A robot's shoulder motor lies level beside its leg and needs a cover over its top half. Measure along the shoulder axis from the arm's mid-plane. The leg's flat face is at 85 mm, with two M4 threads 75 mm to either side of the axis and 74 mm above it. The face is 166 mm wide and ends 82 mm above the axis, where the leg juts out over the cover. The motor is 80 mm square from 136 to 304 mm, and its plug sockets rise to 61.5 mm above the axis. A lower cover meets this one on a plane 11 mm below the axis. Its five M4 screws come up from below at 137 mm (64.5 mm to either side), 301 mm (54.5 mm to either side) and 408 mm (on the axis). It must come off again and again without wearing those threads out. Indoor air, a warm motor, occasional knocks; 600 a year.

The cover carries no load, is seen by everyone and is needed 600 times a year, so it is moulded in ABS with a 3 mm wall.

It is 330 mm long, with a body 142 mm wide behind a flange of 167 mm. Above the motor it stays nearly square in section and passes the plug sockets with over 4 mm to spare; beyond the motor it tapers to a rounded nose. The sides lean in by 1.5°, so the shell draws straight up off its core.

At the leg a flange takes the two M4 screws, with a 1.6 mm radius at its root. It is 5 mm thick at the seam and thins, for draft, to 4 mm at the screws. Its face and holes lie across the draw and need one slide.

Screws cut straight into ABS would strip after a few services. Five 9 mm bosses at the seam therefore take brass M4 inserts, 6 mm long. The bosses are cored right up to the wall, which avoids thick spots that sink.

CAD program (CadQuery, mm):

```python
"""Upper pod shell."""

import math
import cadquery as cq

CLEAR = {3: 3.4, 4: 4.5, 5: 5.5, 6: 6.6, 10: 11}
CAST_DRAFT = 1
LEG_R = 83
LEG_FACE = 85
SEAM_Z, POD_WALL, POD_DRAFT, POD_FILLET = -11, 3, 1.5, 1.6
UPPER_ROWS = [(85, 71, 80, 5), (160, 71, 80, 5), (245, 68, 81, 4.5), (295, 62, 80, 3.8), (330, 54, 73, 3.4), (365, 43, 59, 3.2), (415, 33, 43, 3.2)]  # x, half width, height, fullness
POD_NOSE, POD_NOSE_POWER = 23, 2.3  # the cap that closes the last row
POD_FLANGE_T, POD_FLANGE_TOP, POD_FLANGE_CORNER = 5, 81, 4
POD_SCREW_Y, UPPER_SCREW_Z = 75, 74
SEAM_SCREWS = [(137, -64.5), (137, 64.5), (301, -54.5), (301, 54.5), (408, 0)]
POD_BOSS_D, INSERT_D, INSERT_L = 9, 5, 6
SLOPE = math.tan(math.radians(CAST_DRAFT))


def turned(*profile):
    """The solid of revolution about z of (radius, z) points."""
    return cq.Workplane("XZ").polyline(profile).close().revolve(360, (0, 0, 0), (0, 1, 0))


def section(x, half, high, n, lean):
    """Half an outline across x, from seam to seam. n: 2 is an ellipse, 5 nearly square. It leans in from the seam, for draft."""
    lean = min(lean * high, 0.6 * half)
    turns = [k * math.pi / 400 for k in range(401)]
    rise = [abs(math.sin(t)) ** (2 / n) if 0 < k < 400 else 0 for k, t in enumerate(turns)]
    fine = [cq.Vector(x, (half - lean * r) * math.copysign(abs(math.cos(t)) ** (2 / n), math.cos(t)), high * r) for t, r in zip(turns, rise)]
    run = [0]
    for a, b in zip(fine, fine[1:]):
        run.append(run[-1] + (b - a).Length)
    points, i = [fine[0]], 0
    for k in range(1, 20):
        s = run[-1] * k / 20
        while run[i + 1] <= s:
            i += 1
        points.append(fine[i] + (fine[i + 1] - fine[i]) * ((s - run[i]) / (run[i + 1] - run[i])))
    points.append(fine[-1])
    ways = [cq.Vector(0, -lean, way * high).normalized() * (run[-1] / 20) for way in (1, -1)]
    arch = cq.Edge.makeSpline(points, tangents=ways, parameters=list(range(21)), scale=False)
    return cq.Wire.assembleEdges([arch, cq.Edge.makeLine(fine[-1], fine[0])])


def even(rows, count=36):
    """Rows at even steps, on curves that pass through the given ones and never overshoot them."""
    steps = [math.hypot(b[0] - a[0], max(abs(v - u) for u, v in zip(a[1:3], b[1:3]))) for a, b in zip(rows, rows[1:])]
    rates = [[(v - u) / h for u, v in zip(a, b)] for a, b, h in zip(rows, rows[1:], steps)]
    slopes = [rates[0], *([2 * p * q / (p + q) if p * q > 0 else 0 for p, q in zip(a, b)] for a, b in zip(rates, rates[1:])), rates[-1]]
    out = []
    for i in range(count):
        s, k = i * sum(steps) / (count - 1), 0
        while k < len(steps) - 1 and s > steps[k]:
            s, k = s - steps[k], k + 1
        t, h = s / steps[k], steps[k]
        out.append([(1 + 2 * t) * (1 - t) ** 2 * a + t * (1 - t) ** 2 * h * p + t * t * (3 - 2 * t) * b + t * t * (t - 1) * h * q for a, b, p, q in zip(rows[k], rows[k + 1], slopes[k], slopes[k + 1])])
    return out


def pod_body(wall=0):
    """The solid shape of the upper shell; with wall, the room inside it, which reaches 1 past the seam and the root."""
    rows, past = UPPER_ROWS, bool(wall)
    near = [(rows[max(k - 1, 0)], rows[min(k + 1, len(rows) - 1)]) for k in range(len(rows))]
    rows = [(r[0], *(r[i] - wall * math.hypot(1, (b[i] - a[i]) / (b[0] - a[0])) + past * (i == 2) for i in (1, 2)), r[3]) for r, (a, b) in zip(rows, near)]
    x, half, high, n = rows[-1]
    dome = [(x - wall - (POD_NOSE - wall) * f**POD_NOSE_POWER, half * f, high * f, n) for f in (1, 0.9, 0.8, 0.7, 0.6, 0.5, 0.4, 0.3, 0.2, 0.12)]
    rows = even([(rows[0][0] - past, *rows[0][1:]), *rows[1:-1], *dome])
    near = [(rows[max(k - 1, 0)], rows[min(k + 1, len(rows) - 1)]) for k in range(len(rows))]
    leans = [math.tan(math.radians(POD_DRAFT)) * min(math.hypot(1, (b[1] - a[1]) / (b[0] - a[0])), 4) for a, b in near]
    body = cq.Solid.makeLoft([section(*row, lean) for row, lean in zip(rows, leans)])
    return cq.Workplane(obj=body).translate((0, 0, SEAM_Z - past))


def pod_flange():
    """The rim that screws to the leg, as a full plate."""
    edge = LEG_R + 0.5
    lean = (POD_FLANGE_TOP - SEAM_Z) * SLOPE
    plate = (
        cq.Workplane("YZ", origin=(LEG_FACE, 0, 0))
        .polyline([(edge, SEAM_Z), (edge - lean, POD_FLANGE_TOP), (lean - edge, POD_FLANGE_TOP), (-edge, SEAM_Z)])
        .close()
        .extrude(POD_FLANGE_T)
        .faces(">Z")
        .edges("|X")
        .fillet(POD_FLANGE_CORNER)
    )
    front = cq.Plane((LEG_FACE + POD_FLANGE_T - 0.01, 0, SEAM_Z), (0, 1, 0), (1, 0, 0.7 * SLOPE))
    return plate.cut(cq.Workplane(front).rect(400, 400).extrude(20))


def pod_screw_holes():
    return (
        cq.Workplane("YZ", origin=(LEG_FACE - 1, 0, 0))
        .pushPoints([(s * POD_SCREW_Y, UPPER_SCREW_Z) for s in (-1, 1)])
        .circle(CLEAR[4] / 2)
        .extrude(POD_FLANGE_T + 1)
    )


def bosses():
    """The columns that take the brass inserts, cored right up to the wall."""
    r, seat, high = POD_BOSS_D / 2, INSERT_D / 2, UPPER_ROWS[0][2]
    column = turned((seat, 0), (r, 0), (r + high * 0.55 * SLOPE, high), (seat - high * 0.55 * SLOPE, high), (seat, INSERT_L + 1))
    return [column.translate((x, y, SEAM_Z)) for x, y in SEAM_SCREWS]


def shell_outside():
    return (
        pod_body()
        .union(pod_flange())
        .edges()
        .filter(
            lambda e: e.geomType() != "LINE"
            and LEG_FACE + POD_FLANGE_T - 2 < e.Center().x < LEG_FACE + POD_FLANGE_T
            and e.Length() > 2 * POD_FLANGE_T
        )
        .fillet(POD_FILLET)  # the flange's root
    )


def shell_room():
    room = pod_body(POD_WALL)
    for boss in bosses():
        room = room.cut(boss)
    return room


result = shell_outside().cut(shell_room()).cut(pod_screw_holes())
```
